Installers fit a small door sensor to the painted steel frame of a server rack, without drilling where the paint is sound. This part joins the two.

- Sensor side: a flat ABS underside, 59.9 x 14.6 mm, with two 3.2 mm holes on its centreline, 25 mm either side of the middle. Cable slots near one long edge take about 10 mm² of it.
- Where paint is poor, 2.9 mm tapping screws go through those holes, with this part still in place.
- Load: a brief 20 N tug on the cable, either along the frame or straight away from it, acting 9.5 mm to one side of the centreline.
- It must not show past the sensor's edge, and may lift the sensor by 2 mm at most.
- It is fitted at the factory but first meets the frame on site.
- -15 to 65 °C, indoors.
- 30,000 a year.

Double-sided acrylic foam tape does this in one piece. It needs no curing on site, and the foam gives a little where paint is uneven. The outer liner stays on until mounting.

The pad is 59 x 14 mm, which leaves 0.3 mm to the sensor's long edges and almost 0.5 mm at the ends, so slightly crooked placing doesn't show. That gives about 800 mm² of bond. A tug along the frame shears it at 20/800 = 0.025 MPa. The pull away from the frame is harder on it, because it acts off centre: 20/800 + 6 x 190 / (59 x 14²) = 0.12 MPa at the edge. That is to be tested on the rack's paint.

The tape is 0.5 mm thick. Two 3 mm holes let the screws pass. The corners are rounded to 1 mm, so they are slower to lift, and the outline is cut on a steel-rule die.

The model, in OpenSCAD:

```openscad
// Switch pad.

$fn = 96;

SWITCH_WIDTH = 18;
HOLE_PITCH = 50;
PAD_LENGTH = 59;
PAD_INSET = 2;
PAD_THICK = 0.5;
PAD_R = 1;
PAD_HOLE_D = 3;
width = SWITCH_WIDTH;
eps = 0.01;

module tape() {
    translate([0, 0, -PAD_THICK])
        linear_extrude(height = PAD_THICK)
            offset(r = PAD_R)
                square([PAD_LENGTH - 2 * PAD_R, width - 2 * PAD_INSET - 2 * PAD_R], center = true);
}

module holes() {
    for (x = [-HOLE_PITCH / 2, HOLE_PITCH / 2])
        translate([x, 0, -PAD_THICK - eps])
            cylinder(h = PAD_THICK + 2 * eps, d = PAD_HOLE_D);
}

difference() {
    tape();
    holes();
}
```
